This tray carries a motor's two connectors, pointing forward, above its rear cover. Datum: middle of the cover's plinth top; x forward, z up.
- Plinth: 25 square; M2.5 threads at (±8, ±8), 400 N each, the screws on serrated spring washers 4.8 x 2.7 x 0.45 with 0.07 of spring, which also earth the tray; locating holes 2.5 at (0, ±7.4). Two plugs and an earth lug come up within 17.8 x 11.4.
- A 1 mm rubber ring, 18.8 to 22 square with side tongues 9.4 long, must be squeezed to 0.75.
- Connectors: axes at z = 12.2; shank M13 x 0.75 at y = -10.5, M10 x 0.75 at y = 10.5; shanks 8 long, O-rings 12 x 1 and 9 x 1.
- Lid: meets the tray at z = 12.2, 41 wide, x from -17.7 to 31.4. M3 screws at x = -12.5 and 22; its bosses end at z = 15.2 and 18.3. A cord 1 mm wide and 1.2 mm high seals the seam; at x = 26.6 to 27.8 the cord, there 1 mm thick, arches over the tray's front wall and under the lid, which is 1.3 mm thick there with its top at z = 22.7.
- IP65; 20,000 a year.

Zinc die casting gives 2 mm walls and fine detail, and nickel plating protects it. The neck stands on four corner feet and an inner pad, all 0.75 mm proud, so metal sets the rubber's squeeze. Four screws at 400 N over roughly 130 mm² press with about 12 MPa, kept low because zinc creeps. Under each screw's washer it would be 400 N on 12.4 mm², or 32 MPa, if the washer lay flat. But it is 0.6 mm high when free and 0.45 when flat, and 400 N takes up only 0.07 of that 0.15, so it bears on its edge and presses harder still. The zinc will settle there, and the washer follows it with a falling force: about 200 N is left after 0.035 mm, and none after 0.07. How far the zinc settles on a warm motor is still to be measured. Two 2.4 mm pegs locate it.

The neck's floor is 2.6 mm thick, with a window for plugs and lug. At the front a 5.4 mm bulkhead takes the connectors: 1.6 mm of smooth bore for each O-ring, then 3.8 mm of thread, five turns. The mould needs a slide for this face. The bulkhead rises above the seam, because both bores are centred on it.

Two 6 mm posts rise to the lid's bosses and stop the lid metal to metal. Round the rim, a rebate 0.9 mm deep holds the sealing cord behind a 1 mm lip.

CAD program (build123d, mm):

```python
"""Hood base. The tray on its square neck, with a rebate for the gasket round its rim.

The origin is over the middle of the plinth, at the height of the seam: 12.2 above the brief's datum. X is forward, Z up.
"""

from functools import cache
from math import radians, tan
from build123d import *

AXIS_HEIGHT = 20
EDGE, LEAD_IN = 0.2, 0.3
DRAFT, CORE_DRAFT = 1, 3
PITCH = {1.6: 0.35, 2: 0.4, 2.5: 0.45, 3: 0.5}  # ISO coarse threads
TAP_RUN_OUT = 1.2  # drilled beyond the thread
PEDESTAL_H = 25
PLINTH_H = 0.8
PLINTH_CORNER_R = 2
WELL_W = 11.4
HOOD_SEAM_HEIGHT = 58  # the seam of the flanks runs on round the tail and the barrels
HOOD_REAR, HOOD_KNEE, HOOD_FRONT = -17.7, 17, 31.4
HOOD_BARREL = (20.5, 10.5, 10, 9.5)  # half width, height over the seam, depth under it, corner radius
HOOD_TAIL = (16, 6.2, 5.6, 4.2)
HOOD_TAIL_R, HOOD_KNEE_R, HOOD_NOSE_R = 3.8, 20, 0.4
HOOD_SCREW, HOOD_SCREWS = 3, [(-12.5, 7.4), (22, 10.5)]  # along the hood, and height of the face round the head
HOOD_NECK_W, FOOT_L, FOOT_H = 25, 7.5, 0.9
FOOT_INSIDE, NECK_PAD_W, NECK_GASKET_RING = 23, 18, (18.8, 22)  # the gasket lies between feet and pad
NECK_GAP = 0.75
NECK_SEAT = AXIS_HEIGHT + PEDESTAL_H + PLINTH_H - HOOD_SEAM_HEIGHT
HOOD_WALL, HOOD_LIP, HOOD_BROW, HOOD_BROW_PLAY, BULKHEAD_T = 2, 1, 1.3, 0.2, 5.4
HOOD_GASKET_T, HOOD_GASKET_SQUEEZE, HOOD_GASKET_ARCH = 1.2, 0.3, (26.6, 27.8)
POST_D, POST_DROP, POST_TAP_DEPTH = 6, 4.4, 6.6
NECK_FLOOR_T = 2.6
NECK_SCREW_HOLE = 2.7
NECK_SCREW_PITCH = 16
NECK_WINDOW = (17.8, WELL_W)
NECK_PEG_D = 2.4
NECK_PEG_L = 1.5
NECK_PEG_Y = 7.4
NECK_SCREW_PLACES = [(x * NECK_SCREW_PITCH / 2, y * NECK_SCREW_PITCH / 2) for x in (-1, 1) for y in (-1, 1)]
NECK_PEG_PLACES = [(0, NECK_PEG_Y), (0, -NECK_PEG_Y)]
POWER_Y = -10.5
SIGNAL_Y = 10.5
POWER_SEAT_D = 13
SIGNAL_SEAT_D = 10
SHANK_GLAND_OVER = 0.5
SHANK_GLAND_L = 1.6
RECEPTACLE_SEATS = [(POWER_Y, POWER_SEAT_D), (SIGNAL_Y, SIGNAL_SEAT_D)]
UP = (Align.CENTER, Align.CENTER, Align.MIN)
DOWN = (Align.CENTER, Align.CENTER, Align.MAX)


def lean(height, angle):
    return height * tan(radians(angle))


def turned(outline):
    """A solid of revolution about Z through (diameter, z) points."""
    with BuildPart() as solid:
        with BuildSketch(Plane.XZ):
            Polygon(*[(d / 2, z) for d, z in outline], align=None)
        revolve(axis=Axis.Z)
    return solid.part


def drill_point(d):
    return d / 2 / tan(radians(59))


def tapped(d, depth):
    """A blind tapped hole, from z = 0 downward."""
    core, floor = d - PITCH[d], depth + TAP_RUN_OUT
    return turned([(0, 0), (d, 0), (d, -depth), (core, -depth), (core, -floor), (0, -floor - drill_point(core))])


def pin(d, length):
    tip = d / 10
    return turned([(0, 0), (d - 2 * tip, 0), (d, tip), (d, length - tip), (d - 2 * tip, length), (0, length)])


HOOD_FACE = Plane.YZ.offset(HOOD_FRONT).location


def hood_section(x, sizes, inset=0):
    half, over, under, radius = (size - inset for size in sizes)
    with BuildSketch(Plane.YZ.offset(x)) as section:
        with Locations((0, (over - under) / 2)):
            RectangleRounded(2 * half, over + under, radius)
    return section.sketch


@cache
def hood_form(inset=0):
    """The closed wedge, or the room so far inside it."""
    with BuildPart() as form:
        loft([hood_section(HOOD_REAR + inset, HOOD_TAIL, inset), hood_section(HOOD_KNEE, HOOD_BARREL, inset),
              hood_section(HOOD_FRONT, HOOD_BARREL, inset)], ruled=True)
        fillet(form.edges().filter_by_position(Axis.X, HOOD_KNEE - 0.1, HOOD_KNEE + 0.1), HOOD_KNEE_R - inset)
        fillet(form.faces().sort_by(Axis.X)[0].edges(), HOOD_TAIL_R - inset)
        if not inset:
            fillet(form.faces().sort_by(Axis.X)[-1].edges(), HOOD_NOSE_R)
    return form.part


def hood_plan(inset, front):
    """The hood's outline at the seam, so far inside."""
    side = [(HOOD_REAR + inset, HOOD_TAIL[0] - inset), (HOOD_KNEE, HOOD_BARREL[0] - inset), (front, HOOD_BARREL[0] - inset)]
    with BuildSketch() as plan:
        Polygon(*[(x, -y) for x, y in side], *reversed(side), align=None)
        fillet(plan.vertices().group_by(Axis.X)[0], HOOD_TAIL_R - inset)
    return plan.sketch


def hood_post(height):
    return turned([(0, 0), (POST_D, 0), (POST_D + 2 * lean(height, DRAFT), -height), (0, -height)])


def hood_room():
    """The inside of the base: the tray up to the bulkhead, and the neck down to its floor, less a buttress under each post."""
    inside = HOOD_NECK_W - 2 * HOOD_WALL
    with BuildPart() as room:
        add(hood_form(HOOD_WALL))
        split(bisect_by=Plane.YZ.offset(HOOD_FRONT - BULKHEAD_T).rotated((0, 2, 0)), keep=Keep.BOTTOM)
        with BuildSketch(Plane.XY.offset(NECK_SEAT + NECK_FLOOR_T)):
            RectangleRounded(inside, inside, 2)
        extrude(amount=-NECK_SEAT - NECK_FLOOR_T, taper=-CORE_DRAFT)
        with BuildSketch(Plane.XY.offset(-HOOD_GASKET_T)):
            with Locations([(x + way * POST_D / 2, 0) for (x, _), way in zip(HOOD_SCREWS, (-1, 1))]):
                SlotCenterToCenter(POST_D, POST_D + 0.4)
        extrude(amount=NECK_SEAT, taper=-1.5, mode=Mode.SUBTRACT)
    return room.part


foot = NECK_SEAT + NECK_GAP
with BuildPart() as base:
    add(hood_form())
    split(bisect_by=Plane.XY, keep=Keep.BOTTOM)
    extrude(hood_plan(HOOD_LIP, HOOD_GASKET_ARCH[1]), HOOD_GASKET_SQUEEZE - HOOD_GASKET_T, mode=Mode.SUBTRACT)
    # bulkhead for the receptacles, stepped for the gasket
    extrude(hood_section(HOOD_FRONT, HOOD_BARREL, HOOD_WALL + 0.05), -BULKHEAD_T - 1)
    extrude(hood_section(HOOD_FRONT, HOOD_BARREL, HOOD_BROW + HOOD_BROW_PLAY), HOOD_GASKET_ARCH[1] - HOOD_FRONT)
    # neck, with a shallow step round each corner of its foot
    with BuildSketch(Plane.XY.offset(foot)):
        RectangleRounded(HOOD_NECK_W, HOOD_NECK_W, 1)
    extrude(amount=-foot - 4, taper=-DRAFT)
    with BuildSketch(Plane.XY.offset(foot)):
        with GridLocations(HOOD_NECK_W, HOOD_NECK_W, 2, 2):
            Rectangle(2 * FOOT_L, 2 * FOOT_L)
        RectangleRounded(HOOD_NECK_W - 2 * EDGE, HOOD_NECK_W - 2 * EDGE, 1, mode=Mode.SUBTRACT)
    extrude(amount=FOOT_H, mode=Mode.SUBTRACT)
    # it stands on its four corners; the gasket shows between them
    with BuildSketch(Plane.XY.offset(foot)):
        RectangleRounded(HOOD_NECK_W - 2 * EDGE, HOOD_NECK_W - 2 * EDGE, 1)
        RectangleRounded(FOOT_INSIDE, FOOT_INSIDE, PLINTH_CORNER_R, mode=Mode.SUBTRACT)
        with PolarLocations(0, 2, angular_range=180):
            Rectangle(HOOD_NECK_W, HOOD_NECK_W - 2 * FOOT_L, mode=Mode.SUBTRACT)
        RectangleRounded(NECK_PAD_W, NECK_PAD_W, 3)  # a pad inside the gasket
    extrude(amount=-NECK_GAP)
    with Locations([(*place, NECK_SEAT - NECK_PEG_L) for place in NECK_PEG_PLACES]):
        add(pin(NECK_PEG_D, NECK_PEG_L + NECK_GAP))  # two pegs locate it
    add(hood_room(), mode=Mode.SUBTRACT)
    # posts for the shell's screws
    for x, top in HOOD_SCREWS:
        with Locations((x, 0, top - POST_DROP)):
            add(hood_post(top - POST_DROP + 2))
            add(tapped(HOOD_SCREW, POST_TAP_DEPTH), mode=Mode.SUBTRACT)
    with Locations((HOOD_FRONT - BULKHEAD_T, 0, HOOD_SCREWS[1][1] - POST_DROP)):
        Cone(1.8, 1.5, HOOD_BARREL[1] - 2, align=DOWN)  # web between the front post and the bulkhead
    with BuildSketch(Plane.XY.offset(NECK_SEAT)):
        RectangleRounded(*NECK_WINDOW, 1.2)
        with Locations(NECK_SCREW_PLACES):
            Circle(NECK_SCREW_HOLE / 2)
    extrude(amount=NECK_FLOOR_T, mode=Mode.SUBTRACT)
    with Locations((0, 0, NECK_SEAT)):
        Box(NECK_GASKET_RING[0], NECK_WINDOW[1], NECK_GAP, align=UP, mode=Mode.SUBTRACT)
    for y, d in RECEPTACLE_SEATS:
        gland = (d + SHANK_GLAND_OVER) / 2
        with Locations(HOOD_FACE * Pos(y, 0)):
            CounterSinkHole(gland, gland + LEAD_IN, SHANK_GLAND_L, counter_sink_angle=90)
            Hole(d / 2, BULKHEAD_T + 1)

result = base.part
```
